This hub joins a drive shaft to the toothed plate of a rubber track. Take the belt's middle plane as datum.

- Shaft: 30 mm, with a 38 mm collar whose face is 35 mm outboard of the datum.
- Key: 8 x 7 x 63 mm, centred on the datum, standing 3 mm out of the shaft.
- Toothed plate: 15 mm thick, bore 55.3 mm, centred on the datum, in hard wear steel.
- Room: frame plates stand 44 mm from the datum on both sides. The belt's horns come in to 54.5 mm radius.

Peak torque is 500 N m in both directions, in mud and water. The hub must not creep along the shaft. 400 a year.

The key sets the length. At 500 N m it pushes with 500 / 0.015 = 33 kN on a flank 55 mm long and 3 mm high, about 200 MPa, which S355 stands. The hub is 70 mm long, covers the whole key, and bears on the shaft's collar.

It is turned from a billet, 60 mm across, with a 55 mm spigot. The shoulder between them stops the plate 7.5 mm inboard of the datum, so the plate is centred without a jig. The plate is then welded on. At 27.5 mm radius the weld carries 18 kN round a 173 mm ring, 26 MPa with a 4 mm throat.

Welding pulls the bore, so it is finished to 30 mm afterwards. The keyway is broached right through. An M8 screw presses on the key, 20 mm outboard of the datum, and keeps the hub from creeping.

CAD program (build123d, mm):

```python
"""Sprocket hub."""

import math
from build123d import *

SPROCKET_T = 15
SHAFT_D = 30
KEY = (8, 7, 63)
HUB_D = 60
HUB_SPIGOT = 55
HUB_L = 70
HUB_SCREW = 20
UP = (Align.CENTER, Align.CENTER, Align.MIN)
CUT = Mode.SUBTRACT


def polar(centre, radius, angle):
    return centre[0] + radius * math.cos(angle), centre[1] + radius * math.sin(angle)


def wrap(*circles):
    """The outline drawn anticlockwise round circles (x, y, r): r = 0 is a corner, a negative r a hollow."""
    pairs = list(zip(circles, circles[1:] + circles[:1]))
    ways = [math.atan2(b[1] - a[1], b[0] - a[0]) + math.asin((a[2] - b[2]) / math.dist(a[:2], b[:2])) - math.pi / 2 for a, b in pairs]
    with BuildSketch() as sketch:
        with BuildLine():
            for k, (a, b) in enumerate(pairs):
                if a[2]:
                    turn = math.copysign((math.copysign(1, a[2]) * (ways[k] - ways[k - 1])) % math.tau, a[2])
                    ThreePointArc(*(polar(a, a[2], ways[k] - f * turn) for f in (1, 0.5, 0)))
                Line(polar(a, a[2], ways[k]), polar(b, b[2], ways[k]))
        make_face()
    return sketch.sketch


def outline(*corners):
    """A polygon through corners (x, y), or (x, y, radius) where it is rounded."""
    points = [Vector(c[:2]) for c in corners]
    if sum(a.cross(b).Z for a, b in zip(points, points[1:] + points[:1])) < 0:
        return outline(*corners[::-1])
    circles = []
    for k, corner in enumerate(corners):
        back, on = (points[k - 1] - points[k]).normalized(), (points[(k + 1) % len(points)] - points[k]).normalized()
        radius = corner[2] if len(corner) > 2 else 0
        centre = points[k] + (back + on) * (radius / abs(back.cross(on).Z)) if radius else points[k]
        circles.append((centre.X, centre.Y, math.copysign(radius, on.cross(back).Z)))
    return wrap(*circles)


def lathe(*points):
    """A half section (radius, z), to be revolved about z."""
    return Plane.XZ * outline(*points)


r, half = SHAFT_D / 2, HUB_L / 2
with BuildPart() as hub:
    revolve(lathe((r + 1, -half), (HUB_D / 2 - 1, -half), (HUB_D / 2, 1 - half), (HUB_D / 2, -SPROCKET_T / 2), (HUB_SPIGOT / 2, -SPROCKET_T / 2),
                  (HUB_SPIGOT / 2, half - 1), (HUB_SPIGOT / 2 - 1, half), (r + 1, half), (r, half - 1), (r, 1 - half)))
    Box(r + 3.3, KEY[0], HUB_L, align=(Align.MIN, Align.CENTER, Align.CENTER), mode=CUT)
    with Locations(Plane.YZ * Pos(0, HUB_SCREW)):
        Cylinder(4, HUB_D, align=UP, mode=CUT)  # M8, over the key

result = hub.part
```
